- Front half of a small camera that a pupil pins to a robot's tool face, lens toward the work.
- Datum: middle pin hole x = y = 0; seam with the rear half z = 0, lens toward +z.
- Pins: toy-brick type, nine holes of 4.8 mm on an 8 mm grid turned 45° to x. A pin is 8 mm deep, with a 6.2 mm collar and a lip that springs out 7.2 mm in.
- Camera module: board 24 x 24, front face at z -1.4, centred on x 42.5; 2 mm screws at (33.5, 9), (51.5, -9). Lens 10.8 across, ending at z 8.
- Rear half: lies on the tool face, and has nine pin holes in line with these, in a block that ends at z -0.8; tongue 0.7 high, its outside 1 mm within the outline; 2 mm screws at (22, ±8.5), (59.5, 0).
- Load: about 30 g in all, moved by the arm and pulled off by hand.
- One per arm: 3,000 a year.

A pin only holds when its lip springs out behind the hole, so this half is exactly one pin deep, 8 mm. Each hole has a 0.8 mm recess for the collar, is 4.8 mm wide down to 7.2, and ends there: the block round the holes stops 0.8 mm short of the seam, and the lip springs out in the open space behind it. The lens ends flush with the same face.

The piece is a PC-ABS moulding, parted at the rim, with a 2 mm wall. Nine pin holes need a block of plastic round them, which would sink as it cools, so four cores hollow it out between the holes.

The outline is 83 x 32 mm, with a round end beyond the lens. The lens hole is 11 mm, chamfered at its mouth. Two bosses reach 1.4 mm past the seam to carry the camera board, and three more take the rear half's screws. A rebate inside the rim gives the rear half's tongue 0.1 mm of play.

The model, in CadQuery:

```python
"""Camera case."""

import math
import cadquery as cq

WALL = 2
CORNER = WALL / 2
SLOPE, PIN_SLOPE = 0.012, 0.01  # draft of walls (0.7 degrees) and of holes
LIP = 1
PLAY = 0.1
PILOT = 1.6
BOSS = 4.4
PIN_HOLE, PIN_GRID, PIN_DEEP = 4.8, 8, 8  # toy-brick pin standard
PIN_COLLAR, PIN_COLLAR_DEEP, PIN_CATCH = 6.2, 0.8, 7.2  # a pin's collar lies in a recess, and its lip springs out behind the bore
BOARD = 1.6
PIN_SPOTS = [((i + j) * PIN_GRID / math.sqrt(2), (i - j) * PIN_GRID / math.sqrt(2)) for i in (-1, 0, 1) for j in (-1, 0, 1)]
CAMERA_HALF = 16
CAMERA_LONG = 83
LENS_X = 42.5
LENS_D = 11
CAMERA_DEEP = PIN_DEEP
CAMERA_BOARD_Z = -3
CAMERA = [(-4.5, 4, 12), (-4.5, -4, 12), (CAMERA_LONG - 16.5 - CAMERA_HALF, 0, CAMERA_HALF)]
CAMERA_SCREWS = [(22, 8.5), (22, -8.5), (59.5, 0)]
CAMERA_BOARD_SCREWS = [(LENS_X - 9, 9), (LENS_X + 9, -9)]


def belt(circles, z):
    """The outline that a belt takes round circles (x, y, r), listed anticlockwise."""
    pairs = list(zip(circles, circles[1:] + circles[:1]))
    turns = [math.atan2(b[1] - a[1], b[0] - a[0]) - math.acos((a[2] - b[2]) / math.dist(a[:2], b[:2])) for a, b in pairs]
    rim = lambda c, t: (c[0] + c[2] * math.cos(t), c[1] + c[2] * math.sin(t))
    outline = cq.Workplane("XY", origin=(0, 0, z)).moveTo(*rim(circles[0], turns[-1]))
    for (a, b), t0, t1 in zip(pairs, turns[-1:] + turns, turns):
        outline = outline.threePointArc(rim(a, t0 + (t1 - t0) % math.tau / 2), rim(a, t1)).lineTo(*rim(b, t1))
    return outline.close().val()


def inset(circles, by):
    return [(x, y, r - by) for x, y, r in circles]


def ring(diameter, count=4, start=45):
    return [(diameter / 2 * math.cos(a), diameter / 2 * math.sin(a)) for a in (math.radians(start + 360 * k / count) for k in range(count))]


def prism(circles, tip, root):
    """A drafted rib, boss or pocket that has this outline at its tip (a pocket's floor) and widens toward its root."""
    wires = [belt(circles, tip), belt(inset(circles, -SLOPE * abs(root - tip)), root)]
    return cq.Workplane(obj=cq.Solid.makeLoft(wires, True))


def cones(points, z0, d0, z1, d1):
    (z0, d0), (z1, d1) = sorted([(z0, d0), (z1, d1)])
    cone = cq.Solid.makeCone(d0 / 2, d1 / 2, z1 - z0)
    return cq.Workplane("XY", origin=(0, 0, z0)).pushPoints(points).eachpoint(lambda loc: cone.moved(loc), True)


def bosses(points, d, tip, root):
    return cones(points, tip, d, root, d + 2 * SLOPE * abs(root - tip))


def cored(points, d, mouth, end):
    """Drafted holes of this size at their narrow end."""
    return cones(points, mouth, d + 2 * PIN_SLOPE * abs(end - mouth), end, d)


def screw_bosses(body, points, tip, root, deep):
    """Bosses with drafted holes in which screws form their thread."""
    d, lead_in = 1.05 * PILOT, 0.25
    return (
        body.union(bosses(points, BOSS, tip, root))
        .cut(cones(points, tip, d, tip + deep, d - 2 * PIN_SLOPE * deep))
        .cut(cones(points, tip, d + 2 * lead_in, tip + 1.2 * lead_in, d - 0.4 * lead_in))
    )


def camera_half():
    """A shell with its rim on z = 0 and a block of pin holes; the pins' lips spring out between the two blocks."""
    shell = prism(inset(CAMERA, SLOPE * CAMERA_DEEP), CAMERA_DEEP, 0).faces(">Z").edges().fillet(1)
    room = prism(inset(CAMERA, WALL + 0.1), CAMERA_DEEP - WALL, -1).faces(">Z").edges().fillet(CORNER)
    block = prism([(x, y, 3.6) for x, y in ring(2 * PIN_GRID * math.sqrt(2), start=0)], CAMERA_DEEP - PIN_CATCH, CAMERA_DEEP - 1)
    return (
        shell.cut(room)
        .union(block)
        .cut(bosses(ring(PIN_GRID * math.sqrt(2), start=0), 3.8, CAMERA_DEEP - WALL, 0))
        .cut(cored(PIN_SPOTS, PIN_HOLE, CAMERA_DEEP, CAMERA_DEEP - PIN_CATCH))
        .cut(cored(PIN_SPOTS, PIN_COLLAR, CAMERA_DEEP, CAMERA_DEEP - PIN_COLLAR_DEEP))
    )


def make_camera_case():
    part = (
        camera_half()
        .cut(prism(inset(CAMERA, LIP - PLAY), CAMERA_DEEP - PIN_CATCH, -1))
        .cut(cored([(LENS_X, 0)], LENS_D, CAMERA_DEEP - WALL - 1, CAMERA_DEEP))
        .cut(cones([(LENS_X, 0)], CAMERA_DEEP, LENS_D + 1.2, CAMERA_DEEP - 0.7, LENS_D - 0.2))
    )
    part = screw_bosses(part, CAMERA_SCREWS, 0, CAMERA_DEEP - 1, CAMERA_DEEP - WALL)
    return screw_bosses(part, CAMERA_BOARD_SCREWS, CAMERA_BOARD_Z + BOARD, CAMERA_DEEP - 1, 7)


result = make_camera_case()
```
